A suction pool cleaner draws its water through this exchangeable nozzle, straight into a turbine. Owners swap it to suit their pump.

Datum: centre of the inlet, z up from the roof of its recess.

- The recess, open below, is 53.2 × 26.2 mm. An opening of 44 × 26 mm leads up through its roof.
- At each end of the recess, at x ±26.6, is the edge of a tongue 11.4 mm wide. Its upper face is at z −2.1, with free room above it.
- Turbine vanes pass overhead; stay under z 11.
- Speed 132 L/min up to between 3 and 4.5 m/s.
- Pass debris of 12 mm.
- It must go in and out by hand from below, without tools, many times.
- Chlorinated water and sand; 60,000 a year.

The speed sets the mouth: 35 × 17 mm gives 2.2 L/s / 595 mm² = 3.7 m/s, and the short side still passes 12 mm. The walls lean in by 12 degrees from a wider entry, which guides the water and lets the piece draw easily from its mould. They are about 2 mm thick. The top ends at z 10.5, under the vanes.

A flange 2 mm thick fills the recess. At each end a slit frees a spring finger, 14.5 mm long and 1.6 mm thick, whose barb snaps 0.7 mm over the tongue. The barb begins 9.5 mm from the root, so an even finger would strain by 1.5 × 1.6 × 0.7 / 9.5² = 1.9%. The tab deepens this one from 5.5 mm at the root to 9 mm at the barb, which drives the bending to the root and makes it about 2.2%. That is too much for ABS, which is allowed about 1.8% once and 1.1% for many changes. The throat must be moulded in acetal copolymer instead, which takes about 3% again and again; many changes are still to be tested. The barb is ramped, so the throat just pushes in.

A tab hangs 7 mm below each finger. Pinching the two together draws both barbs back. The second finger is the first one turned by half a turn, so the throat fits either way round.

CAD program (build123d, mm):

```python
"""Throat. The medium throat. It is drawn with the roof of the recess, the brief's z 0, at z = -52. At each end a spring latch snaps over the body's tongue; pinching their two tabs frees it."""

import math
from build123d import *

DRAFT = 0.6
LEAN = math.tan(math.radians(DRAFT))
ARC = "arc"  # marks a point of an outline that lies on an arc
INLET_X = 22
INLET_Y = 13
INLET_Z = -52
TONGUE_X = 26.6
TONGUE_Z = -54.1
LATCH_T, LATCH_CATCH, LATCH_Y = 1.6, 0.7, (-5, 0, 9.5)  # the throat's latches: free end, end of the barb, and root
RETURN_R = 41
THROAT_TOP = -RETURN_R - 0.5


def outline(points, plane=Plane.XY):
    """A closed sketch. (u, v) is a corner, (u, v, radius) a rounded one, and (u, v, ARC) lies on an arc between its neighbours."""
    ring = [*points, points[0]]
    with BuildSketch(plane) as sketch:
        with BuildLine():
            for k, (a, b) in enumerate(zip(ring, ring[1:])):
                if ARC in b:
                    ThreePointArc(a[:2], b[:2], ring[k + 2][:2])
                elif ARC not in a:
                    Line(a[:2], b[:2])
        make_face()
        for corner in points:
            if len(corner) == 3 and ARC not in corner:
                fillet(sketch.vertices().sort_by_distance(corner[:2])[0], corner[2])
    return sketch.sketch


def box(u0, u1, v0, v1, radius=0):
    return outline([(u, v, radius) if radius else (u, v) for u, v in ((u0, v0), (u1, v0), (u1, v1), (u0, v1))])


def drafted(sketch, wide, narrow, taper=DRAFT):
    """The sketch at z = wide, drawn in by the draft on its way to z = narrow."""
    way = math.copysign(1, narrow - wide)
    prism = Solid.extrude(sketch.face().translate((0, 0, wide)), (0, 0, narrow - wide))
    sides = [face for face in prism.faces() if abs(face.normal_at().Z) < 0.5]
    return prism.draft(sides, Plane((0, 0, wide), z_dir=(0, 0, way)), taper)


def across(points, x0, x1, toward=0, at=0, lean=LEAN):
    """A (y, z) outline from x0 to x1 at height z = at; its ends lean in upward (toward 1) or downward (-1)."""
    x0, x1 = sorted((x0, x1))
    bar = Solid.extrude(outline(points, Plane.YZ.offset(x0 - 5)).face(), (x1 - x0 + 10, 0, 0))
    for x, inward in ((x0, 1), (x1, -1)):
        bar = bar.split(Plane((x, 0, at), z_dir=(inward, 0, -toward * lean)))
    return bar


def lengthwise(points, y0, y1):
    """An (x, z) outline from y0 to y1."""
    return Solid.extrude(outline(points, Plane.XZ.offset(-y0)).face(), (0, y1 - y0, 0))


def around(solid, count):
    return [solid.rotate(Axis.Z, 360 * k / count) for k in range(count)]


x, y, foot, seat = INLET_X - 0.2, INLET_Y - 0.2, TONGUE_Z + 0.05, INLET_Z - 0.05
edge, (free, barb, root) = TONGUE_X - 0.3, LATCH_Y
back, tip = edge - LATCH_T, TONGUE_X + LATCH_CATCH
slit = outline([(back, root), (back - 1.4, root), (back - 1.4, free - 1), (edge + 1, free - 1), (edge + 1, free), (back, free)], Plane.XY.offset(foot))
tab = across([(y, foot), (free, foot), (free + 0.2, foot - 7), (barb + 2, foot - 7), (y - 0.1, foot - 2)], back, edge, -1, foot)
with BuildPart() as throat:
    with BuildSketch(Plane.XY.offset(foot)):
        Rectangle(2 * edge, 2 * y)
    extrude(amount=seat - foot)
    add(around(Solid.extrude(slit.face(), (0, 0, seat - foot)), 2), mode=Mode.SUBTRACT)
    add([*around(tab, 2), *around(lengthwise([(edge, foot), (tip, foot), (tip, foot + 0.3), (edge, seat)], free, barb), 2)])
    add(drafted(box(-x, x, -y, y, 4), INLET_Z - 0.5, THROAT_TOP, 12))
    add(drafted(box(1.6 - x, x - 1.6, 1.6 - y, y - 1.6, 4), TONGUE_Z, THROAT_TOP + 0.1, 12), mode=Mode.SUBTRACT)

result = throat.part
```
